A submarine's flooded nose is a half ellipsoid, 880 mm long and 520 mm in radius, closed by two removable halves that meet in the upright middle plane. This is the starboard one. From the tip, x runs aft; y and z count from the axis.

- Echosounder bodies, 90 mm across, at (y, z) = (0, 48), (122, 48), (61, 146), (183, 146), (0, 240), (116, 240), fanned 10° apart and tilted up 0, 9 and 18° by row.
- Sonar and chin fairing: all skin below z = −177 and ahead of x = 388 stays open. A 40 mm wide projector rises in the middle to z = −17. Its bracket, 66 mm wide, comes through the skin from z = −81 down, and the sonar's head, 310 mm across, from z = −143 down.
- Handle of 10 mm rod, whose ends pass through the skin at y = 58, z = −88 and −14.
- Transponder, 250 mm across, on top at x = 710; M16 towing eye at x = 300.
- Plane shaft, 25 mm, at x = 535, z = 0.
- Inner frame plate centred at y = 19, for M6 countersunk screws.
- One a year, sea water.

A double-curved shell for one vehicle calls for spinning: a former is enough, and 5052 forms well and stands sea water. The blank starts soft, as 5052-O, since H32 would crack when spun this deep; the work hardens it again. The shape is spun whole, then cut 0.75 mm off the middle plane, which leaves a 1.5 mm seam.

The wall is 4.76 mm, since an M6 countersink takes 3.7 mm of it. Six screws follow the frame plate, three above and three below.

The sounder and sonar openings are all cut from straight ahead, so one set-up on the router does them. Each sounder hole follows its own beam with 1.6 mm of clearance at mid-wall, and those at y = 0 are shared with the other half. Since the cut runs along x and the bodies lean, the clearance shrinks toward the wall's faces, to 0.3 mm in the hole at (116, 240); its edge is filed back where the body touches. The transponder's hole is 254 mm and the shaft's 30 mm, so neither rubs. Two further holes of 10.2 mm lie beside the projector, for the handle.

The part in build123d (millimetres):

```python
"""Starboard nose."""

from collections import namedtuple
from functools import cache
from math import cos, hypot, pi, radians, sin, sqrt
from build123d import *

PORT, STARBOARD = SIDES = (-1, 1)
T5 = 4.76
T13 = 12.7
HULL_R = 520
JOINTS_X = (1640, 2400, 4300, 4680)
SKIN_T, SEAM = T5, 1.5
NOSE_L = 880  # the nose ends here, since the router takes 1250 at most
TAIL_X = JOINTS_X[3] + 20
TAIL_L = 1240
WEB_GAP = 25.4  # between the two inner frame plates, one on each side of the middle plane
WEB_MID = (WEB_GAP + T13) / 2
NOSE_SCREWS = ((420, 1), (530, 1), (855, 1), (500, -1), (680, -1), (855, -1))  # x, top or bottom
SOUNDER_ROWS = ((48, 0, (-122, 0, 122), 200), (146, 9, (-183, -61, 61, 183), 170), (240, 18, (-116, 0, 116), 140))  # height, tilt, places, rod
SOUNDER_FAN = 10
SOUNDER_D = 90
SOUNDER_PROUD = 24
PROJECTOR = (30, 40, 240)
PROJECTOR_BRACKET = (50, 66, 65)
CHIN_TOP = -177
CHIN_R = 430
CHIN_BACK = 388
WINDOW_DEPTH = CHIN_BACK + 0.2
HANDLE_Y = 58
HANDLE_Z = (-88, -14)
HANDLE_D = 10
TOW_EYE_X = 300
TRANSPONDER_X = 710
TRANSPONDER_D = 250
STOCK_D = 25
BOW_PLANE_X = 535
DOWN = (0, 0, -1)


def frame(at, z=(0, 0, 1), x=None):
    return Plane(origin=at, z_dir=z, x_dir=x).location


def spot(at, x=0, y=0, z=0):
    return (at * Pos(x, y, z)).position


def way(at, x=0, y=0, z=1):
    return spot(at, x, y, z) - at.position


def circle_of(r, count, first=0):
    return [(r * cos(radians(first + 360 * k / count)), r * sin(radians(first + 360 * k / count))) for k in range(count)]


def skin_r(x):
    """The skin's outer radius."""
    return HULL_R * sqrt(1 - (max(NOSE_L - x, 0) / NOSE_L) ** 2 - (max(x - TAIL_X, 0) / TAIL_L) ** 2)


def skin_normal(x, y, z):
    return Vector(min(x - NOSE_L, 0) / NOSE_L**2 + max(x - TAIL_X, 0) / TAIL_L**2, y / HULL_R**2, z / HULL_R**2).normalized()


def on_back(x, sunk=0):
    """On the top of the skin and square to it."""
    n = skin_normal(x, 0, skin_r(x))
    return frame(Vector(x, 0, skin_r(x)) - n * sunk, n, (n.Z, 0, -n.X))


def meridian(tail, inset=0, count=32):
    """Points (x, r) on the nose or the tail from its tip to its rim, inset from the outer face."""
    x0, a = (TAIL_X, TAIL_L) if tail else (NOSE_L, -NOSE_L)
    points = []
    for t in (pi / 2 * k / count for k in range(count + 1)):
        n = hypot(cos(t) / a, sin(t) / HULL_R)
        points.append((x0 + (a - inset / a / n) * cos(t), (HULL_R - inset / HULL_R / n) * sin(t)))
    return points


def through_nose(start, along, inset=0):
    """Where a line that points forward leaves the nose."""
    scaled = lambda v: Vector(v.X / (NOSE_L - inset), v.Y / (HULL_R - inset), v.Z / (HULL_R - inset))
    p, d = scaled(start - Vector(NOSE_L, 0, 0)), scaled(along)
    return start + along * ((sqrt(p.dot(d) ** 2 - d.dot(d) * (p.dot(p) - 1)) - p.dot(d)) / d.dot(d))


CLEAR = {3: 3.4, 4: 4.5, 5: 5.5, 6: 6.6, 8: 9, 10: 11, 12: 13.5, 16: 17.5, 20: 22}
SINK_DROP = 0.3  # countersunk heads lie so far under the face
Bore = namedtuple("Bore", "at along d depth pitch blind sink counter reamed", defaults=(0, False, 0, None, False))


def hole(at, d, depth, along=DOWN, **more):
    return Bore(Vector(at), Vector(along).normalized(), d, depth, **more)


def sunk(at, d, depth, along=DOWN):
    return hole(at, CLEAR[d], depth, along, sink=2.24 * d)  # ISO 10642


def drill_depth(h):
    return h.depth + 3 * h.pitch * h.blind


def drill(holes, lead=3):
    for h in holes:
        wide = h.counter[0] if h.counter else h.sink or h.d
        outline = [(0, lead), (wide / 2, lead)]
        if h.counter:
            outline += [(wide / 2, -h.counter[1]), (h.d / 2, -h.counter[1])]
        elif h.sink:
            outline += [(wide / 2, -SINK_DROP), (h.d / 2, (h.d - wide) / 2 - SINK_DROP)]
        outline += [(h.d / 2, -h.depth)]
        if h.blind:
            outline += [((h.d - h.pitch) / 2, -h.depth), ((h.d - h.pitch) / 2, -drill_depth(h))]
        with BuildSketch(Plane(frame(h.at, -h.along) * Rot(90, 0, 0)), mode=Mode.PRIVATE) as half:
            Polygon(*(outline + [(0, -drill_depth(h))])[::-1], align=None)
        revolve(half.sketch, Axis(h.at, h.along), mode=Mode.SUBTRACT)


STOCK_HOLE_D = STOCK_D + 5
FROM_AHEAD, FROM_ABOVE = Plane((0, 0, 0), (0, -1, 0), (-1, 0, 0)), Plane.XY


def from_side(side):
    return Plane((0, 0, 0), (1, 0, 0), (0, side, 0))


def sounder_frames():
    """Each echosounder's face, with Z along its beam and X downward, and the length of its rod."""
    found = []
    for z, tilt, row, rod in SOUNDER_ROWS:
        for k, y in enumerate(row):
            pan, up = radians(SOUNDER_FAN * (k - (len(row) - 1) / 2)), radians(tilt)
            beam = Vector(-cos(pan) * cos(up), sin(pan) * cos(up), sin(up))
            found.append((frame(through_nose(Vector(NOSE_L, y, z), Vector(-1, 0, 0)) + beam * SOUNDER_PROUD, beam, beam.cross(Vector(beam.Y, -beam.X, 0))), rod))
    return found


SOUNDERS = sounder_frames()


def round_openings(plane, rounds):
    with BuildSketch() as openings:
        for at, d in rounds:
            with Locations(tuple(plane.to_local_coords(Vector(at)))[:2]):
                Circle(d / 2)
    return openings.sketch


def chin_window(side, r, inset=0):
    """The part of the sonar's window that one side of the chin fairing fills."""
    with BuildSketch() as window:
        Circle(r)
        with Locations((0, CHIN_TOP - inset)):
            Rectangle(HULL_R, HULL_R, align=(Align.MAX if side == STARBOARD else Align.MIN, Align.MAX), mode=Mode.INTERSECT)
        fillet(window.vertices().sort_by(Axis.X)[0 if side == STARBOARD else -1], 12 - inset)
    return window.sketch


def nose_openings(side):
    with BuildSketch() as ahead:
        for at, _ in SOUNDERS:
            if at.position.Y < 1:
                rim = [through_nose(spot(at, x, y), way(at), SKIN_T / 2) for x, y in circle_of(SOUNDER_D / 2 + 1.6, 12)]
                with BuildLine():
                    Spline(*[(-p.Y, p.Z) for p in rim], periodic=True)
                make_face()
        with BuildSketch(mode=Mode.PRIVATE) as window:
            narrow, wide = PROJECTOR[1] / 2 + 4, PROJECTOR_BRACKET[1] / 2 + 4
            steps = ((narrow, -12), (narrow, -76), (wide, -76), (wide, -104), (92, -104), (102, -150), (150, CHIN_TOP), (150, -250), (0, -CHIN_R - 20), (-30, -CHIN_R - 20), (-30, -12))
            Polygon(*steps, align=None)
            add(chin_window(PORT, CHIN_R + 20))
            fillet(window.vertices().filter_by(lambda v: any(abs(v.X - steps[k][0]) + abs(v.Y - steps[k][1]) < 0.1 for k in (0, 2, 4, 6))), 10)
        add(window.sketch)
        if side == STARBOARD:
            mirror(about=Plane.YZ, mode=Mode.REPLACE)
    return [(FROM_AHEAD, ahead.sketch), (FROM_ABOVE, round_openings(FROM_ABOVE, [(on_back(TRANSPONDER_X, SKIN_T / 2).position, TRANSPONDER_D + 4)])),
            (from_side(side), round_openings(from_side(side), [((BOW_PLANE_X, 0, 0), STOCK_HOLE_D)]))]


def skin_screw(x, y, z):
    """A countersunk hole square to the skin's outline; one of y and z is the web's middle, the other only a sign."""
    far = sqrt(skin_r(x) ** 2 - WEB_MID**2)
    at = Vector(x, y, z * far) if abs(y) == WEB_MID else Vector(x, y * far, z)
    n = skin_normal(*at)
    return sunk(at, 6, SKIN_T + 1, (-n.X, 0, -n.Z) if abs(y) == WEB_MID else -n)


def skin_screws(rows, side):
    return [skin_screw(x, side * WEB_MID, up) for x, up in rows]


def back_hole(x, d=CLEAR[16]):
    return hole(on_back(x).position, d, SKIN_T + 2, -way(on_back(x)))


def nose_holes(side):
    handles = [hole(through_nose(Vector(NOSE_L, side * HANDLE_Y, z), Vector(-1, 0, 0)), HANDLE_D + 0.2, SKIN_T + 4, (1, 0, 0)) for z in HANDLE_Z]
    return skin_screws(NOSE_SCREWS, side) + handles + [back_hole(TOW_EYE_X)]


def spun_outline(tail, inset):
    points = [Vector(p) for p in meridian(tail, inset, 16)]
    return Edge.make_spline(points, [Vector(0, HULL_R), Vector(-TAIL_L if tail else NOSE_L, 0)], parameters=[pi / 32 * k for k in range(17)], scale=False)


def spun_skin(tail):
    with BuildPart() as skin:
        with BuildSketch():
            with BuildLine():
                outer, inner = spun_outline(tail, 0), spun_outline(tail, SKIN_T)
                add([outer, inner])
                Line(outer @ 0, inner @ 0)
                Line(outer @ 1, inner @ 1)
            make_face()
        revolve(axis=Axis.X)
    return skin.part


def cut_openings(openings):
    for plane, outlines in openings:
        extrude(plane * outlines, -WINDOW_DEPTH if plane == FROM_AHEAD else 2 * HULL_R, dir=plane.z_dir, mode=Mode.SUBTRACT)


def nose(side):
    with BuildPart() as half:
        add(spun_skin(False), rotation=(90 + side * 90, 0, 0))
        split(bisect_by=from_side(side).offset(SEAM / 2))
        cut_openings(nose_openings(side))
        drill(nose_holes(side))
    return half.part


@cache
def make_starboard_nose():
    with BuildPart() as half:
        mirror(nose(PORT), Plane.XZ)
    return half.part


result = make_starboard_nose()
```
